Lower half of a sealed battery case for a small robot that falls over daily. The cells must not shift, and a cell fault must not set the case alight.

Datum: centre of the joint with the lid, z up.
- Three cells, 18.4 mm across and 65 mm long, lie along x at 18.6 mm pitch, centred at x = 2, z = 0. Strips and insulation add 0.5 mm at each end.
- A protection board, 50 × 20 × 1.2 mm, stands across the case beyond the right-hand cell ends.
- Charging socket through the rear wall at x = -36.2, z = 0: 8 mm neck, 7 mm over its flats, 9.5 mm flange. It reaches 12 mm inwards from the wall's outer face.
- Outlet through the right wall at y = 14, z = 0: 9.2 mm wide, 4.2 mm high.
- The lid is joined permanently. Two foam pads on its inside, 1.5 mm thick, press on the cells.
- Adhesive tape, 80 × 44 mm, holds the underside to the robot.

The bay is 32 mm high for the whole case and tape, less 2 mm under the screw heads in its roof, with 106 mm between its posts and 66 mm depth, of which the motor cables take 2 mm behind the case. We build 3,000 a year.

Flame-retardant ABS resists a small flame and welds well to a lid of the same plastic; whether it withstands a burning cell is to be tested. An injection moulding can hold the cells sideways and endwise with its own ribs, so no loose spacers are needed. The lid's foam pads, squeezed from 1.5 to 1 mm, hold them down.

The joint runs through the middle of both connectors. Each opening is then an open notch in the wall: the connectors drop in from above, and the mould needs no side cores.

The tray is 88.6 × 61.6 mm and 12 mm deep, with 1.8 mm walls and 1° of draft. Two ribs with round cut-outs cradle the cells 1 mm above the floor.

Walls 1.1 mm thick and 9 mm high stop the cells endwise, with 0.15 mm of clearance. Three buttresses back the left one, two of them behind the front and middle cells. It ends at y = 17.8 to clear the charging socket, so the rear cell, centred at y = 18.6, bears on its free end. With those two alone, that end would be 17 mm from the nearest buttress. The third, at y = 13, cuts this to 4 mm and stays 5 mm clear of the socket. On the right, the protection board stands in a 1.5 mm slot between the stop wall and two more buttresses, and small stops hold its ends. The ribs are thinner than the walls to limit sink marks.

A lip 0.9 mm wide and 1.5 mm high locates the lid for ultrasonic welding.

Without a vent, the gas of a failing cell could burst the welded case. The left wall therefore has an open slot in its upper edge, 20 mm wide and 1.4 mm deep, centred at y = 0, with the lip broken there. The lid's energy director, a ridge 0.4 mm high that melts in welding, stays whole over the slot and leaves 1 mm of its depth open, or 20 mm². The test with a burning cell must also show that this slot is large enough.

The part in build123d (millimetres):

```python
"""Battery tray."""

from build123d import *

PACK_L, PACK_W, PACK_H, PACK_R, PACK_EDGE_R = 88.6, 61.6, 24, 4, 1.5
PACK_WALL = 1.8
PACK_DRAFT = 1
LIP_W = 0.9
LIP_H = 1.5
VENT_W, VENT_DEPTH = 20, 1.4  # leaves 1 open under the lid's energy director
PACK_FLOOR = PACK_WALL - PACK_H / 2
CELL_D, CELL_L, CELL_PITCH, CELL_X = 18.4, 65, 18.6, 2  # 18650 cells
CELL_ENDS = (CELL_X - CELL_L / 2, CELL_X + CELL_L / 2)
CRADLE_X, CRADLE_H = (CELL_X - 20, CELL_X + 20), 5
STRIP_T = 0.2
INSULATOR_T = 0.3
RIB_T, RIB_H, RIB_PLAY, RIB_DRAFT, BUTTRESS_L = 1.1, 9, 0.15, 0.5, 5
STOP_X = [end + side * (STRIP_T + INSULATOR_T + RIB_PLAY + RIB_T / 2) for end, side in zip(CELL_ENDS, (-1, 1))]  # walls that stop the cells endwise
GUARD_L = 50
GUARD_T = 1.2
GUARD_X = STOP_X[1] + (RIB_T + GUARD_T) / 2 + RIB_PLAY
JACK_X = -36.2
JACK_D = 8
JACK_FLATS = 7
JACK_FLANGE = 9.5
JACK_L = 12
REAR_BUTTRESS_Y = 13  # backs the left stop wall's free end, clear of the charging socket
OUTLET_Y = 14
XT30_WAIST = (4.2, 9.2)


def pack_outline(inset):
    with BuildSketch() as outline:
        RectangleRounded(PACK_L - 2 * inset, PACK_W - 2 * inset, PACK_R - inset)
    return outline.sketch


def jack_neck():
    """Round with two flats, so that a twisted plug can't turn the socket."""
    with BuildSketch() as neck:
        Circle(JACK_D / 2)
        Rectangle(JACK_D + 1, JACK_FLATS, mode=Mode.INTERSECT)
    return neck.sketch


def pack_ports(reach):
    """The openings for the charging socket and the outlet, both split by the seam."""
    with BuildPart() as ports:
        with BuildSketch(Plane.XZ.offset(2 * PACK_WALL - PACK_W / 2)):
            with Locations((JACK_X, 0)):
                add(jack_neck())
        extrude(amount=-reach)
        with BuildSketch(Plane.YZ.offset(PACK_L / 2 - 2 * PACK_WALL)):
            with Locations((OUTLET_Y, 0)):
                Rectangle(*XT30_WAIST, rotation=90)
        extrude(amount=reach)
    return ports.part


def seam_band(outer, inner):
    """A band round the seam between two insets, broken at the ports."""
    with BuildSketch() as band:
        add(pack_outline(outer))
        add(pack_outline(inner), mode=Mode.SUBTRACT)
        with Locations((JACK_X, PACK_W / 2), (PACK_L / 2, OUTLET_Y)):
            Rectangle(JACK_FLANGE, JACK_FLANGE + 1, mode=Mode.SUBTRACT)
    return band.sketch


def pack_ribs(wall_l, walls_y):
    """The walls that stop the cells endwise, their buttresses, and the slot of the protection board"""
    with BuildSketch() as ribs:
        with Locations(*[(x, y) for x in STOP_X for y in walls_y]):
            Rectangle(RIB_T, wall_l)
        with Locations((JACK_X, PACK_W / 2)):
            Rectangle(JACK_FLANGE + 1, 2 * JACK_L + 2, mode=Mode.SUBTRACT)
        with Locations((STOP_X[0], -CELL_PITCH), (STOP_X[0], 0), (STOP_X[0], REAR_BUTTRESS_Y)):
            Rectangle(BUTTRESS_L, RIB_T, align=(Align.MAX, Align.CENTER))
        with Locations(*[(GUARD_X + GUARD_T / 2 + RIB_PLAY, side * (GUARD_L / 2 - 3)) for side in (-1, 1)]):
            Rectangle(BUTTRESS_L + RIB_T / 2, RIB_T, align=(Align.MIN, Align.CENTER))
    return ribs.sketch


def pack_shell(side, ribs):
    with BuildPart() as shell:
        extrude(pack_outline(0), amount=side * PACK_H / 2, taper=PACK_DRAFT)
        fillet(shell.edges().group_by(Axis.Z)[-1 if side > 0 else 0], PACK_EDGE_R)
        extrude(pack_outline(PACK_WALL), amount=-side * PACK_FLOOR, taper=PACK_DRAFT, mode=Mode.SUBTRACT)
        fillet(shell.edges().filter_by_position(Axis.Z, -side * PACK_FLOOR - 0.01, -side * PACK_FLOOR + 0.01), PACK_WALL / 3)
        add(pack_ports(3 * PACK_WALL), mode=Mode.SUBTRACT)
        with BuildSketch(Plane.XY.offset(-side * PACK_FLOOR)):
            add(ribs)
        extrude(amount=-side * RIB_H, taper=RIB_DRAFT)
    return shell.part


with BuildPart() as tray:
    add(pack_shell(-1, pack_ribs(PACK_W - PACK_WALL, [0])))
    extrude(seam_band(PACK_WALL - LIP_W, PACK_WALL), amount=LIP_H)  # the lip that locates the lid
    with Locations((-PACK_L / 2, 0, -VENT_DEPTH)):  # the vent slot, through wall and lip
        Box(4 * PACK_WALL, VENT_W, VENT_DEPTH + 2 * LIP_H, align=(Align.CENTER, Align.CENTER, Align.MIN), mode=Mode.SUBTRACT)
    with BuildPart() as cradles:
        with BuildSketch(Plane.XY.offset(PACK_FLOOR)):
            with Locations(*[(x, 0) for x in CRADLE_X]):
                Rectangle(RIB_T + 0.1, PACK_W - PACK_WALL)
        extrude(amount=CRADLE_H, taper=PACK_DRAFT)
        with GridLocations(0, CELL_PITCH, 1, 3):
            Cylinder(CELL_D / 2, PACK_L, rotation=(0, 90, 0), mode=Mode.SUBTRACT)
    with BuildSketch(Plane.XY.offset(PACK_FLOOR)):  # stops at the protection board's ends
        with Locations(*[(STOP_X[1], side * ((GUARD_L + RIB_T) / 2 + RIB_PLAY)) for side in (-1, 1)]):
            Rectangle(BUTTRESS_L - 1, RIB_T, align=(Align.MIN, Align.CENTER))
    extrude(amount=CRADLE_H, taper=PACK_DRAFT)

result = tray.part
```
